- Fills the left half wing of a 2.6 kg unmanned aircraft and keeps its 0.9 mm plastic skins in shape.
- Datum: x outward from the centre plane, y forward from the fins' rear edge, z up from the floor.
- Wing section at x 25: leading edge y 311, chord 307, 71 thick. At x 402.5: y 215, chord 216, 45 thick.
- Root rib ends at x 26.5; tip rib starts at x 397.5.
- Spar tubes run the full span: 12 mm at y 172, z 61; 6 mm at y 66, z 59.
- Leads need an 8 mm way at y 157.5, z 54, reachable until the lower skin is on.
- Battery tray, 141 x 49, centred at x 104, y 248, turned 14.3 degrees with the leading edge; top z 81.5. A socket well adjoins it behind, with room for power leads above it up to z 87. The tray's flange, 1 mm thick and thicker toward the nose, lies along the lower skin from x 27 to 187.
- Servo frame, 65 x 55, centred at x 235, y 122; top z 60.
- Elevon hinge line: from x 54, y 47.5, running 2.4 degrees aft. A cloth hinge strip, 16 wide and 0.5 thick, lies across it just under the upper skin.
- The battery pushes up with 85 N when the parachute opens.
- 200 a year.

The core has to support thin skins everywhere and still leave room for tubes, leads, battery and servo. I mould it in closed-cell foam as one open frame, because a solid block would add mass between the supports.

A nose bar reaches 14 mm behind the leading edge, and a 10 mm tail bar runs along the hinge line. Five ribs, 6 mm thick at mid-height, run between them; the two over the battery are interrupted just behind the nose bar, where they would run out thin. No free strip of skin is much wider than 65 mm. The ribs at x 199 and 269 stand on either side of the servo frame.

The hinge strip lies in a shallow rebate on top. Spar slots with 0.2 mm of play, the lead channel, and the pockets for tray and frame open downward. Leads can therefore be laid and bonds made in plain view before the lower skin closes the wing.

The windows have 1 degree of draft and 4 mm corners. The battery's pocket leans 3 degrees, because there the two mould halves shut on each other.

The part in build123d (millimetres):

```python
"""Left core. Here x runs to the right wing, so the core lies at negative x; y and z are the brief's."""

import functools
import math
from build123d import *

SPAN, BODY_W, FIN_T = 810, 50, 2.5
ROOT_X, TIP_X = BODY_W / 2, SPAN / 2 - FIN_T
CHORD_Z = 61  # height of the leading edge, where the two skins meet
STATIONS = (0, 0.03, 0.12, 0.3, 0.55, 0.85, 1)  # shares of the chord; the heights below are taken from CHORD_Z
ROOT = dict(nose=311, tail=4, top=(0, 16, 31, 39, 27.5, 3.5, -9.5), bottom=(0, -14, -25, -32, -32, -23, -12))
TIP = dict(nose=215, tail=-1, top=(0, 14, 26.5, 32, 26, 6.5, -2), bottom=(0, -6.5, -11, -13, -13, -11.5, -4.5))
SWEEP = math.degrees(math.atan2(ROOT["nose"] - TIP["nose"], TIP_X - ROOT_X))
CORE_IN = 1.1
PLAY = 0.5  # ahead of the hinge strip, in its rebate
MAIN_SPAR = dict(y=172, z=61, d=12, wall=1)
REAR_SPAR = dict(y=66, z=59, d=6, wall=0.5)
SPAR_PLAY = 0.2
CORE_RIBS, CORE_RIB_T, CORE_NOSE, CORE_TAIL, CORE_CUT, CORE_R, DRAFT = (80, 140, 199, 269, 332), 6, 14, 11, 8, 4, 1
SHUT_OFF = 3  # lean of the core's pockets above the leading edge, where the halves of its mould shut on each other
CHANNEL = dict(y=157.5, z=54, d=8)  # open below, for servo lead, aerial lead and hoses
ROOT_RIB_T = 1.5
TIP_RIB_T = 5
ELEVON_L = 341
HINGE_GAP = 2
HINGE_SWEEP, HINGE_RISE = 2.4, 0.6
HINGE = Plane(Pos(54, 47.5, 62.6) * Rot(0, 0, -HINGE_SWEEP) * Rot(0, -HINGE_RISE, 0))
STRIP_W, STRIP_T, STRIP_SLOPE = 16, 0.5, 15  # aramid cloth, just under the top surface
STRIP = Plane(HINGE.location * Rot(STRIP_SLOPE, 0, 0))
FRAME = dict(x=177.5, y=82.5, l=65, w=55, top=-4.5, wall=1, seat=-20)
COVER_R = 4
BAY = Plane(Pos(104, 248, CHORD_Z) * Rot(0, 0, -SWEEP))  # as far forward as the wing is thick enough, for balance
PACK = dict(l=135, w=45, h=34, z=-14.5)  # standard 4S 5.2 Ah pack
BAY_L, BAY_W, BAY_REAR, BAY_WALL, BAY_LEDGE, BAY_R = 139, 47, -64, 1, 3, 2  # the plug's well lies behind the pack
BAY_LIMITS = (32, 186)  # least x and y of the well, which keep it off root rib and main spar
BAY_TOP = PACK["z"] + PACK["h"]
LEADS_Z = 26
SPAR_EYES = (110, 153)
SPAR_EYE_W = 4
HATCH_X, HATCH_LAP, HATCH_R = (30, 184), 2.5, 5
NOSE_Y = 369


def between(key, x):
    """A size of the wing section at x."""
    share = (x - ROOT_X) / (TIP_X - ROOT_X)
    mix = lambda a, b: a + (b - a) * share
    return [*map(mix, ROOT[key], TIP[key])] if key in ("top", "bottom") else mix(ROOT[key], TIP[key])


def surface(x, side, wall):
    """The top or bottom line of the section at x, from the nose aft, lying wall under the outside."""
    nose, chord = between("nose", x), between("nose", x) - between("tail", x)
    points = [Vector(nose - s * chord, CHORD_Z + h) for s, h in zip(STATIONS, between(side, x))]
    steps = [math.sqrt(s) for s in STATIONS]
    ends = [Vector(0, (points[1].Y - CHORD_Z) / steps[1]), Vector(-2 * chord, (points[-1].Y - points[-2].Y) / (1 - steps[-2]))]
    line = Edge.make_spline(points, ends, parameters=steps, scale=False)
    if not wall:
        return line
    steps, inward = [0.99 * k / 24 for k in range(25)], wall if side == "top" else -wall
    spots = [(line.position_at(0), ends[0])] + [(Vector(line.geom_adaptor().Value(u)), line.derivative_at(line.param_at_point(Vector(line.geom_adaptor().Value(u))), 1)) for u in steps[1:]]
    points = [p + Vector(-way.Y, way.X).normalized() * inward for p, way in spots]
    return Edge.make_spline(points, ends, parameters=steps, scale=False)


@functools.cache
def aerofoil(x, wall=0.0):
    top, bottom = surface(x, "top", wall), surface(x, "bottom", wall)
    return Face(Wire([top, Edge.make_line(top @ 1, bottom @ 1), bottom]))


@functools.cache
def wing(wall=0.0):
    """The right half wing with its elevon, running a little past both ends; with wall, what lies that deep inside it."""
    with BuildPart() as form:
        for x in (ROOT_X - 6 - wall, TIP_X + 6 + wall):
            with BuildSketch(Plane.YZ.offset(x)):
                add(aerofoil(x, wall))
        loft(ruled=True)
    return form.part


def block(xs, ys, zs, plane=Plane.XY, radius=0):
    """A block between these limits on plane, with round upright edges."""
    with BuildPart() as part:
        with BuildSketch(plane.offset(zs[0])):
            with Locations((sum(xs) / 2, sum(ys) / 2)):
                RectangleRounded(xs[1] - xs[0], ys[1] - ys[0], radius) if radius else Rectangle(xs[1] - xs[0], ys[1] - ys[0])
        extrude(amount=zs[1] - zs[0])
    return part.part


def about(size, middle=0):
    return middle - size / 2, middle + size / 2


def fixed_wing(xs, zs=(0, 2 * CHORD_Z), gap=HINGE_GAP / 2):
    """The room ahead of the hinge line."""
    with BuildPart() as room:
        add(block(xs, (0, NOSE_Y), zs))
        split(bisect_by=Plane(HINGE.from_local_coords((0, gap, 0)), z_dir=HINGE.y_dir))
    return room.part


def bay_plan(xs, front, grow, radius):
    """A battery bay from below: its ends lie along the body, its sides along the leading edge, and the main spar cuts off a corner."""
    with BuildSketch() as outline:
        with Locations(Pos(BAY.origin.X, BAY.origin.Y) * Rot(0, 0, -SWEEP) * Pos(0, (front + BAY_REAR) / 2)):
            Rectangle(2 * BAY_L, front - BAY_REAR + 2 * grow)
        with Locations((sum(xs) / 2, BAY_LIMITS[1] - grow)):
            Rectangle(xs[1] - xs[0], 2 * BAY_L, align=(Align.CENTER, Align.MIN), mode=Mode.INTERSECT)
        fillet(outline.vertices(), radius)
    return outline.sketch


def hatch_outline(grow=0.0):
    return bay_plan((HATCH_X[0] - grow, HATCH_X[1] + grow), BAY_W / 2, HATCH_LAP + grow, HATCH_R + grow)


def frame_room(grow, zs):
    return block(about(FRAME["l"] + 2 * grow, FRAME["x"]), about(FRAME["w"] + 2 * grow, FRAME["y"]), zs, HINGE, COVER_R + grow)


def well_outline(grow):
    """Behind the pack, and a little way under it."""
    return bay_plan((BAY_LIMITS[0] - grow, SPAR_EYES[1] + SPAR_EYE_W + grow), -BAY_W / 2 + 2 * BAY_R, grow, BAY_R + grow)


def bay_flange(grow):
    """The room of the battery tray's flange, along the lower skin."""
    with BuildPart() as flange:
        extrude(hatch_outline(BAY_LEDGE + grow), amount=CHORD_Z)
        add(wing(CORE_IN + BAY_WALL + grow).moved(Pos(0, -BAY_WALL, 0)), mode=Mode.SUBTRACT)  # thicker toward the nose
    return flange.part


@functools.cache
def core_pockets():
    """What opens the core from below: slots for spars and leads, rooms for battery tray and servo frame."""
    grow, ceiling = BAY_WALL + 0.1, BAY_TOP + BAY_WALL + 0.1
    lean = ceiling * math.tan(math.radians(SHUT_OFF))  # the pack's room fits its tray at the ceiling, and widens from there
    with BuildPart() as pockets:
        with BuildSketch(Plane.YZ):
            for slot in (MAIN_SPAR, REAR_SPAR, CHANNEL):
                with Locations((slot["y"], slot["z"] - 15)):
                    SlotCenterToCenter(30, slot["d"] + SPAR_PLAY, rotation=90)
        extrude(amount=SPAN)
        with BuildSketch(BAY) as pack:
            RectangleRounded(BAY_L + 2 * (grow + lean), BAY_W + 2 * (grow + lean), BAY_R + grow + lean)
        with BuildSketch(BAY) as gap:  # the ribs end where they would run out thin over the pack
            with Locations((0, BAY_W / 2 + grow + lean)):
                Rectangle(BAY_L, CORE_CUT + grow + 2 * lean, align=(Align.CENTER, Align.MAX))
        with BuildSketch(Plane.XY.offset(CHORD_Z)) as well:
            add(well_outline(grow))
        for plan, height in ((pack, ceiling), (gap, 40), (well, LEADS_Z)):
            extrude(plan.sketch, amount=height, taper=SHUT_OFF)
            extrude(plan.sketch, amount=-40)
        add(frame_room(0.1, (-35, FRAME["top"] + 0.1)))
    return pockets.part


@functools.cache
def make_right_core():
    # Nose bar, tail bar and ribs in one moulding of closed-cell foam; the windows keep it as light as a solid core of aircraft foam
    with BuildPart() as core:
        add(fixed_wing((ROOT_X + ROOT_RIB_T, TIP_X - TIP_RIB_T)))
        add(wing(CORE_IN), mode=Mode.INTERSECT)
        with BuildSketch(Plane.XY.offset(CHORD_Z)) as windows:
            tail = lambda x: HINGE.origin.Y - (x - HINGE.origin.X) * math.tan(math.radians(HINGE_SWEEP)) + CORE_TAIL
            Polygon(*[(x, tail(x)) for x in (0, SPAN / 2 + 10)], *[(x, between("nose", x) - CORE_NOSE) for x in (SPAN / 2 + 10, 0)], align=None)
            with Locations([(x, NOSE_Y / 2) for x in CORE_RIBS]):
                Rectangle(CORE_RIB_T, NOSE_Y, mode=Mode.SUBTRACT)
            fillet(windows.vertices(), CORE_R)
        extrude(amount=42, both=True, taper=-DRAFT, mode=Mode.SUBTRACT)
        add(core_pockets(), mode=Mode.SUBTRACT)
        add(block((-1, ELEVON_L + 5), (-STRIP_W, STRIP_W / 2 + PLAY), (-STRIP_T / 2, 5), STRIP), mode=Mode.SUBTRACT)  # rebate for the hinge strip
        add(bay_flange(0.1), mode=Mode.SUBTRACT)
    return core.part


right = make_right_core()

with BuildPart() as left:
    mirror(right, about=Plane.YZ)

result = left.part
```
